A flat ring inside an oil tank stiffens the tray, 1336 x 464 inside with R130 corners, against the corrugated wall above it, which pushes out with 14 N per mm of edge: 0.0235 MPa over half its 1220 height (500 a year). It lies 175 above the floor; the coils later come down to 235. As the core is lowered, its clamps, which reach ±575 along the tank and ±147 across, must pass through the ring, and so must two feet 80 wide that reach ±190 across at ±420 along, while 10 mm ramps stand on the ring's top to lead the foot ends, at ±420, and the clamp ends, ±102 from the long axis.

The wall's thrust wants a wide ring, and the core wants a wide opening. I cut the ring in one piece from 15 mm S235 plate, so no joint lies in the path of the bending, and make it 65 wide. That leaves 20 beside the clamps, 28 at their ends and 6.7 at their corners.

Taken as a beam held at both ends, a long side bends with 14 x 1336² / 12 = 2.1 kN·m. Over 10,560 mm³ that is 197 MPa, before the tray wall beside it helps.

The feet are longer than the opening is wide, so four notches let them through with 4 to spare at each end. There the ring narrows to 38. The notches lie at ±420, near the place where such a beam bends least. They are 150 wide at the wall side for a foot of 80, and their 45° flanks and R30 corners let the force flow round them.

The model, in FreeCAD:

```python
"""Lower frame. Inside the tray's rim, it takes the thrust of the corrugated walls. The core's feet pass through its notches. z = 0 is its underside, 175 above the tank's floor"""

import FreeCAD as App
import Part
from FreeCAD import Vector

CORNER_X, CORNER_Y = 538, 102
INSIDE_R = 130
FRAME_W = 65
FRAME_T = 15
FRAME_PLAY = 4
FRAME_NOTCH_W = 150
LIMB_PITCH = 420
FOOT_L = 380


def upright_edges(shape):
    return [e for e in shape.Edges if abs(e.CenterOfMass.z - FRAME_T / 2) < 0.01]


def tank_block(radius):
    x, y = CORNER_X + radius, CORNER_Y + radius
    block = Part.makeBox(2 * x, 2 * y, FRAME_T, Vector(-x, -y, 0))
    return block.makeFillet(radius, upright_edges(block))


y, half = FOOT_L / 2 + FRAME_PLAY, FRAME_NOTCH_W / 2
points = [(-half - FRAME_W, y - FRAME_W), (half + FRAME_W, y - FRAME_W), (half, y), (-half, y)]
profile = Part.makePolygon([Vector(u, v, 0) for u, v in points + points[:1]])
notch = Part.Face(profile).extrude(Vector(0, 0, FRAME_T))
notch = notch.makeFillet(30, [e for e in upright_edges(notch) if abs(e.CenterOfMass.y - y) < 0.01])

frame = tank_block(INSIDE_R).cut(tank_block(INSIDE_R - FRAME_W))
for x in (-LIMB_PITCH, LIMB_PITCH):
    for angle in (0, 180):
        frame = frame.cut(notch.rotated(Vector(0, 0, 0), Vector(0, 0, 1), angle).translated(Vector(x, 0, 0)))

result = frame.removeSplitter()
Part.show(result)
```
